- Carries a drone camera's roll drive from its pan drive. Datum: end face of the pan shaft, on its vertical axis; y to the rear, z up; mm.
- Pan shaft: four M3 threads at (±6, ±6), with an 8 mm bore for the leads.
- Roll drive: 48 mm across; its flat back faces rearward at y 88.5, its axis at z -80. Four M3 threads at ±8.5 across and ±13 in height. Three leads enter its back on the axis, and one 15.5 above it.
- Four leads, up to 1.8 mm thick, go from the shaft's bore to the roll drive's back, and must be covered.
- A 4 mm stop pin stands up at x 7.8, y 25.4.
- Yoke and camera reach up to 67 above the roll axis as they move, as far back as y 49.
- 12 N hangs on the pan axis; pan torque peaks at 0.28 N m. The axes must stand square.
- Rain; 200 a year.

The load is small, so stiffness and squareness decide. The arm is an L milled from 6061, 26 mm wide and 10 thick, with both drive seats cut in one set-up. The hanging weight bends the upright leg with about 12 x 0.09 = 1.1 N m. Over 80 mm that tilts it by 1,080 x 80 / (69,000 x 1,850) = 0.0007 rad. In the level leg the moment grows from nothing at the pan axis to the same 1.1 N m, which adds 1,080 x 90 / 2 / (69,000 x 1,850) = 0.0004 rad. Together the roll drive's seat tilts by 0.0011 rad, or 0.06°.

The level leg's underside is 70 mm above the roll axis, outside the 67 mm sweep. The inner bend is R34, wide enough for a 25 mm disc cutter to follow round.

That cutter makes the leads' groove on the inner face, 4 mm wide and 6 deep, which takes two leads side by side. A rebate 9 mm wide and 1.3 deep lets a lid lie flush over it. The shaft's screws sit in counterbores 3.4 mm deep, and the stop pin's hole is 3.98 mm, for a press fit.

CAD program (build123d, mm):

```python
"""Pan arm."""

import math
from build123d import *

GLUE = 0.1
CLEAR = {2: 2.4, 2.5: 2.9, 3: 3.4, 4: 4.5}  # clearance holes, ISO 273 medium
PLATE = 1.5
TRAY_Z = 377
PAN_Y = 36  # the pan axis goes through the centre of mass of all that it turns
POST = (10, 16)
TILT_Z = 227
HANGER_Z = TRAY_Z - POST[1] - PLATE
DAMPER = (15, 11, 8, 12)
CARRIER_Z = HANGER_Z - DAMPER[1] - PLATE
DRIVE_L = 40
DRIVE_FEET = [(x, y) for x in (-8.5, 8.5) for y in (-13, 13)]
DRIVE_BOLTS = [(x, y) for x in (-6, 6) for y in (-6, 6)]
PAN_Z, ROLL_Y = CARRIER_Z - DRIVE_L, 84.5
PAN_ARM, PAN_ARM_R, PAN_ARM_ENDS, GROOVE, GROOVE_SAW = (26, 10), 34, (13, 19), (4, 6), 25  # width and thickness; inner bend; overhang at each end
PAN_ARM_SEAT = 3.4  # counterbores for the shaft's screws
REBATE = (9, 1.2 + GLUE)
REBATE_END = 22
PAN_STOP_ANGLE = 73
STOP_R = 26.6
PAN_PIN = (4, 26)
BUSH_HOLE = 8.1


def rod(d, z0, z1, spots=((0, 0),), plane=Plane.XY, mode=Mode.ADD, taper=0):
    """Cylinders square to a plane, from z0 to z1; with a taper they narrow toward z1."""
    way = plane.z_dir * math.copysign(1, z1 - z0)
    end = d / 2 - abs(z1 - z0) * math.tan(math.radians(taper))
    places = [Plane(plane.from_local_coords((x, y, z0)), x_dir=plane.x_dir, z_dir=way) for x, y in spots]
    add([Solid.make_cone(d / 2, end, abs(z1 - z0), p) if taper else Solid.make_cylinder(d / 2, abs(z1 - z0), p) for p in places], mode=mode)


def bore(d, z0, z1, spots=((0, 0),), plane=Plane.XY, taper=0):
    rod(d, z0, z1, spots, plane, Mode.SUBTRACT, taper)


def turned_by(spots, degrees, shift=(0, 0)):
    c, s = math.cos(math.radians(degrees)), math.sin(math.radians(degrees))
    return [((x + shift[0]) * c - (y + shift[1]) * s, (x + shift[0]) * s + (y + shift[1]) * c) for x, y in spots]


def moved(spots, dx, dy):
    return [(x + dx, y + dy) for x, y in spots]


ALONG_Y = Plane((0, 0, 0), x_dir=(1, 0, 0), z_dir=(0, -1, 0))  # spots are (x, z); its level is -y
PAN_PIN_AT = turned_by([(STOP_R, 0)], PAN_STOP_ANGLE)
ROLL_BACK = ROLL_Y + DRIVE_L
PAN_DROP, PAN_REACH = PAN_Z - TILT_Z, ROLL_BACK - PAN_Y


def pan_arm_line(depth, start, end):
    """The pan arm's inner face, or a line `depth` behind it, as (y, z) about the pan shaft's end; it runs from y = start to `end` above the roll axis."""
    r, thick = PAN_ARM_R, PAN_ARM[1]
    centre = Vector(PAN_REACH - r, -thick - r)
    bend = [centre + Vector(0, r + depth), centre + Vector(1, 1) * ((r + depth) / math.sqrt(2)), centre + Vector(r + depth, 0)]
    return [Edge.make_line((start, depth - thick), bend[0]), Edge.make_three_point_arc(*bend), Edge.make_line(bend[2], (PAN_REACH + depth, end - PAN_DROP))]


GROOVES = [(GROOVE[0], (GROOVE[1] - GROOVE_SAW / 2, 2, 2)), (REBATE[0], (REBATE[1] - GROOVE_SAW / 2, -PAN_ARM_ENDS[0] - 1, REBATE_END - 1))]


def pan_arm_side(thick=PAN_ARM[1], end=-PAN_ARM_ENDS[1]):
    inner, outer = (pan_arm_line(depth, -PAN_ARM_ENDS[0], end) for depth in (0, thick))
    with BuildSketch() as side:
        make_face([*inner, *outer, Edge.make_line(inner[0] @ 0, outer[0] @ 0), Edge.make_line(inner[-1] @ 1, outer[-1] @ 1)])
    return side.sketch


wide, thick = PAN_ARM
with BuildPart() as arm:
    extrude(Plane.YZ * pan_arm_side(), wide / 2, both=True)
    for width, course in GROOVES:
        with BuildSketch(Plane.YZ):
            line = Wire(pan_arm_line(*course))
            trace(line, GROOVE_SAW)
            with Locations(line @ 0, line @ 1):
                Circle(GROOVE_SAW / 2)
        extrude(amount=width / 2, both=True, mode=Mode.SUBTRACT)
    bore(BUSH_HOLE, -thick, 0)
    bore(PAN_PIN[0] - 0.02, -thick, 0, PAN_PIN_AT)
    bore(CLEAR[3], -thick, 0, DRIVE_BOLTS)
    bore(6, -thick, PAN_ARM_SEAT - thick, DRIVE_BOLTS)
    bore(CLEAR[3], -PAN_REACH, -PAN_REACH - thick, moved(DRIVE_FEET, 0, -PAN_DROP), ALONG_Y)

result = arm.part
```
